At the front of a benchtop chiller, the deck overhangs the fascia. This part ties the two together, and it must let the deck be fitted from above and bolted from below.

Take the origin at mid-width, on the fascia's front face, level with the underside of the deck's bracket.

- Fascia and corner posts: two M4 screws from the front, at x = ±84 mm and 10 mm up. They go on through the fascia into nuts in the posts.
- Deck bracket: flat, from 5.8 to 20.2 mm forward, with M4 nuts at x = ±85 mm, 12.8 mm forward.
- Room: 187 mm between the side panels; the deck's underside is 18.8 mm up, and its skirt 22.6 mm forward.
- Load: two people lift the machine, 32 kg, by the deck. Half of that, 157 N, passes through this part.
- Humid room air; 1,000 a year.

One set of screws points rearward and the other upward, so the rail is a plain angle: an upright leg on the fascia and a foot under the deck's bracket. It is laser-cut and folded from 1.52 mm galvanised steel, which needs no paint in humid air.

Lifting bends the foot at the fold. Each bolt carries 157 / 2 = 78 N, 11.3 mm in front of the leg. Its pull spreads at about 45° on the way to the fold: 11.3 mm inward, but only 6.8 mm outward, where the rail ends. Over these 18.1 mm the stress is 78 × 11.3 / (18.1 × 1.52² / 6) = 126 MPa, nine tenths of the 140 MPa that even soft sheet stands. That holds a steady lift, with little to spare for a jerk.

The foot is 19 mm deep. That leaves 6.2 mm of metal in front of the bolts' centres and 3.6 mm to the deck's skirt. The leg rises 17 mm, 1.8 mm short of the deck. At 183.6 mm long, the rail clears each side panel by 1.7 mm. All four holes are 4.5 mm, clearance for M4, because the threads are in the neighbours.

The model, in build123d:

```python
"""Front rail."""

from build123d import *

PANEL_T = 1.21
FRAME_T = 1.52
CLEAR_M4 = 4.5
HEIGHT = 536
FRONT_X = 91.8
POST_FRONT = -200
SCREW_X = 84
FASCIA_SCREW_ZS = (305, 526)
RAIL_FOOT = 19
PANEL_TOP = 533
FASCIA_BACK = POST_FRONT - PANEL_T
SKIRT = 20
SKIRT_Z = HEIGHT - SKIRT
DECK_BOLT_X, DECK_BOLT_Y = 85, -214
Z = Vector(0, 0, 1)
CUT = Mode.SUBTRACT


def at_x(x):
    return Plane.YZ.offset(x)


def at_y(y):
    return Plane.XZ.offset(-y)


def at_z(z):
    return Plane.XY.offset(z)


def pair(u, v=0):
    return [(-u, v), (u, v)]


def rounded(plane, corners):
    """A polygon whose corners are (u, v) or (u, v, radius)."""
    with BuildSketch(plane) as outline:
        Polygon(*[c[:2] for c in corners], align=None)
        for u, v, radius in (c for c in corners if len(c) == 3):
            fillet(outline.vertices().sort_by_distance((u, v, 0))[0], radius)
    return outline.sketch


def fold(plane, line, length, t=PANEL_T, r=None):
    """Bent sheet, centred on the plane. The line is one face; the metal lies on its left; r is the inside radius."""
    r, points = r or t, [Vector(*p) for p in line]
    ways = [(b - a).normalized() for a, b in zip(points, points[1:])]
    near, far = [], []
    for p, a, b in zip(points, ways[:1] + ways, ways + ways[-1:]):
        q, turn = p + Z.cross(a + b) * (t / (1 + a.dot(b))), a.cross(b).Z
        radii = [(), ()] if a is b else [(r + t,), (r,)] if turn > 0 else [(r,), (r + t,)]
        near.append((p.X, p.Y, *radii[0]))
        far.append((q.X, q.Y, *radii[1]))
    extrude(rounded(plane, near + far[::-1]), length / 2, both=True)


def bosses(plane, at, d, length, taper=0, mode=Mode.ADD):
    with BuildSketch(plane) as outline:
        with Locations(*at):
            Circle(d / 2)
    extrude(outline.sketch, length, taper=taper, mode=mode)


def holes(plane, at, d, reach=3):
    bosses(plane.offset(-reach), at, d, 2 * reach, mode=CUT)


with BuildPart() as part:
    fold(at_x(0), [(-RAIL_FOOT, -FRAME_T), (0, -FRAME_T), (0, PANEL_TOP - SKIRT_Z)], 2 * FRONT_X, FRAME_T)
    holes(at_y(0), pair(SCREW_X, FASCIA_SCREW_ZS[1] - SKIRT_Z), CLEAR_M4)
    holes(at_z(0), pair(DECK_BOLT_X, DECK_BOLT_Y - FASCIA_BACK), CLEAR_M4)

result = part.part
```
